This housing stands still inside a turning conveyor drum and carries two gear shafts and the hollow end shaft. Datum: foot face, z = 0, on the drum axis.

- Foot: on a 104 mm flange. M4 screws on a 96 mm circle at ±30° and ±90°; 5 mm dowels on 94 mm at −50° and 60°.
- End shaft: 25.01 mm, on the axis from z = 51 to 85, 8 × 7 × 28 key at 0°.
- Lead guide: a 10 mm tube that leaves the end shaft at z = 51 and bends toward 0°, to 29 mm out at the flange.
- Ball bearing 26 × 8: 28.99 mm out at 148.5°, from z = 51 upward. A drift must reach it from above.
- Needle bearing 26 × 16: 29.25 mm out at 211.5°, ending near z = 85.
- Gears below z = 51 reach 52.5 mm from the axis toward 180°.
- Turning parts: 107 mm bore, 106 above z = 79; face at z = 87.

Bending from the belt is 2,275 N × 41.5 mm = 94 N m. Torque is 60 N m, about 140 in a jam. It drives the drum at a radius of 40.5 mm, and the tooth force of 60,000/(40.5 × cos 20°) = 1,577 N comes back on the end shaft through a bearing at z = 121.5. It runs in oil. 3,000 a year.

On the gear side only about 1 mm is left between wheels and turning parts, so no wall fits there. The housing is half a cup, open toward the gears, with a 6 mm wall on a 5 mm foot.

All three bores sit in bosses, 34 mm long with the roof, that merge and leave about 3.5 mm of metal between the closest bores. Ribs tie the middle hub to the wall. Gravity die-cast A356 stays sound in such thick hubs.

The hub holds the shaft over 34 mm. The tooth force acts 53.5 mm from the hub's middle and adds up to 84 N m to the belt's 94, so the hub is pressed with up to 6 × 178,000/(25 × 34²) + 1,577/(25 × 34) = 39 MPa, and about 65 in a jam. The casting bears both. The needle seat is 25.97 mm, 0.03 tight. Behind the ball bearing the roof is open, about 21 mm wide, for the drift.

Foot, bores and dowel holes are cut in one set-up, which keeps the gear centres true.

Weak spot: in a jam the key presses the hub with 140,000/12.5/(3.4 × 20) = 165 MPa. That needs a T6 heat treatment, which is still to be added to the process.

CAD program (build123d, mm):

```python
"""Gear housing."""

from math import acos, cos, degrees, radians, sin, tan
from build123d import *
from build123d.topology import topo_explore_connected_faces

LENGTH = 400
BOSS_H = 5
FACE = LENGTH / 2 + BOSS_H
SHAFT_D = 25
WALL = 5
COLLAR_END = 60
STUB_L = 34
GEAR_BEARING = (10, 26, 8)
NEEDLE = (20, 26, 16)
SHAFT_KEY = (8, 7, 28, 4)
KEY_PLAY = 0.3
KEYWAY_R = 0.5
END_PLAY = 0.3
NEEDLE_SEAT = NEEDLE[1] - 0.03
DOWEL_TIGHT = 4.97
CORE_D = 104
SCREW_CIRCLE = 96
SCREW_HOLE = 4.5
ROTOR_PINION, INPUT_WHEEL = (12, 1, 15, 0.3, 15), (44, 1, -15, -0.3, 12)
LAY_PINION, OUTPUT_WHEEL = (13, 1.25, -15, 0.3, 17), (34, 1.25, 15, -0.3, 14)
OUTPUT_PINION, RING = (15, 1.5, 0, 0.5, 19), (54, 1.5, 0, 0.5, 18)
CASE_D, CASE_BORE, CASE_OPEN, CASE_ROOF, CASE_HUB_D = 86, 74, -8, 6, 42
NEST_BOSS_D, NEEDLE_BOSS_D, RELIEF_D, RECESS_D = 34, 36, 21, 23
DOWEL_CIRCLE = 94
DOWEL_ANGLES = (-50, 60)
RIB = 3.5
DRAFT, WALL_DRAFT, SHUT_DRAFT, CAST_R = 2, 1.2, 3, 0.8
CASE_TOP = FACE - COLLAR_END
CASE_HUB = CASE_TOP - STUB_L
CASING_FRONT = 55
CASE_FOOT = CASING_FRONT + WALL
CASE_H = CASE_TOP - CASE_FOOT


def polar(r, angle):
    return r * cos(radians(angle)), r * sin(radians(angle))


def spread(length, draft=DRAFT):
    """What a drafted round gains in diameter over a length."""
    return 2 * abs(length) * tan(radians(draft))


def pitch_d(gear):
    return gear[0] * gear[1] / cos(radians(gear[2]))


LAY_R = (pitch_d(ROTOR_PINION) + pitch_d(INPUT_WHEEL)) / 2
OUTPUT_R = (pitch_d(RING) - pitch_d(OUTPUT_PINION)) / 2
BETWEEN = (pitch_d(LAY_PINION) + pitch_d(OUTPUT_WHEEL)) / 2
APART = degrees(acos((LAY_R**2 + OUTPUT_R**2 - BETWEEN**2) / (2 * LAY_R * OUTPUT_R)))
LAY_XY, OUTPUT_XY = polar(LAY_R, 180 - APART / 2), polar(OUTPUT_R, 180 + APART / 2)
SCREWS = [polar(SCREW_CIRCLE / 2, a) for a in (-90, -30, 30, 90, 180)]  # the first four hold this housing; the fifth holds only the flange under it
DOWELS = [polar(DOWEL_CIRCLE / 2, a) for a in DOWEL_ANGLES]


def revolved(outline):
    """A round body from its half section: corners are (diameter, z), or (diameter, z, chamfer or fillet, size)."""
    with BuildPart() as body:
        with BuildSketch(Plane.XZ) as section:
            with BuildLine():
                Polyline([(d / 2, z) for d, z, *_ in outline], close=True)
            make_face()
            for d, z, *corner in outline:
                if corner:
                    corner[0](section.vertices().sort_by_distance((d / 2, z))[0], corner[1])
        revolve(axis=Axis.Z)
    return body.part


def boss(d, tip, root, draft=DRAFT):
    return revolved([(0, tip), (d, tip), (d + spread(tip - root, draft), root), (0, root)])


def rib(tip_l, root_l, tip, root):
    with BuildPart() as web:
        with BuildSketch(Plane.XY.offset(tip)):
            Rectangle(tip_l, RIB)
        with BuildSketch(Plane.XY.offset(root)):
            Rectangle(root_l, RIB + spread(tip - root))
        loft()
    return web.part


def inside_corners(part):
    return ShapeList(edge for edge in part.edges() if len(topo_explore_connected_faces(edge)) == 2 and edge.is_interior)


def keyway_top(key, bore):
    return bore / 2 - key[3] + key[1] + KEY_PLAY


def shaft_keyway(z0, z1):
    with BuildPart() as keyway:
        with BuildSketch(Plane.XY.offset(z0)):
            RectangleRounded(keyway_top(SHAFT_KEY, SHAFT_D), SHAFT_KEY[0], KEYWAY_R, align=(Align.MIN, Align.CENTER))
        extrude(amount=z1 - z0)
    return keyway.part


def bearing_nest(d, mouth, floor):
    lead_in = 0.5 if floor > mouth else -0.5
    return revolved([(0, mouth), (d + 1, mouth), (d, mouth + lead_in), (d, floor), (0, floor)])


CASE_BOSS = CASE_HUB - CASE_FOOT
CASE_CORED = CASE_BOSS + GEAR_BEARING[2] + END_PLAY + RIB
CASE_OPENING = Plane((CASE_OPEN, 0, 0), z_dir=(cos(radians(SHUT_DRAFT)), 0, sin(radians(SHUT_DRAFT))))


def case_casting(stock=0):
    """Half a cup on a foot, open toward the gears, with three bosses that hang from its roof."""
    top, tip, roof = CASE_H + stock, CASE_BOSS - stock, CASE_H - CASE_ROOF
    with BuildPart() as case:
        add(revolved([(0, top), (0, roof), (CASE_BORE - spread(roof, WALL_DRAFT), roof, fillet, 2), (CASE_BORE + spread(stock, WALL_DRAFT), -stock),
                      (CORE_D + spread(stock), -stock), (CORE_D - spread(WALL), WALL), (CASE_D, WALL, fillet, 1), (CASE_D - spread(top - WALL, WALL_DRAFT), top)]))
        split(bisect_by=CASE_OPENING)
        for at, d in ((0, 0), CASE_HUB_D), (LAY_XY, NEST_BOSS_D), (OUTPUT_XY, NEEDLE_BOSS_D):
            add(Pos(at) * boss(d - spread(stock), tip, top))
        add(Rot(0, 0, 90) * rib(CASE_BORE + 1, CASE_BORE + 1, CASE_BOSS + 3, roof))
        add(Pos(CASE_BORE / 4, 0) * rib(CASE_BORE / 2 + 1, CASE_BORE / 2 + 1, CASE_BOSS + 3, roof))
        fillet(inside_corners(case.part), CAST_R)
        with Locations(LAY_XY):
            add([boss(RELIEF_D, CASE_CORED, tip), boss(RECESS_D, CASE_CORED, top)], mode=Mode.SUBTRACT)
    return case.part


with BuildPart() as case:
    add(case_casting())
    add(bearing_nest(SHAFT_D, CASE_H, CASE_BOSS), mode=Mode.SUBTRACT)
    add(Pos(OUTPUT_XY) * bearing_nest(NEEDLE_SEAT, CASE_H, CASE_BOSS), mode=Mode.SUBTRACT)
    add(Pos(LAY_XY) * bearing_nest(GEAR_BEARING[1], CASE_BOSS, CASE_BOSS + GEAR_BEARING[2] + END_PLAY), mode=Mode.SUBTRACT)
    add(shaft_keyway(0, CASE_H), mode=Mode.SUBTRACT)
    for places, d in (SCREWS[:-1], SCREW_HOLE), (DOWELS, DOWEL_TIGHT):
        with Locations(places):
            Hole(d / 2)

result = case.part
```
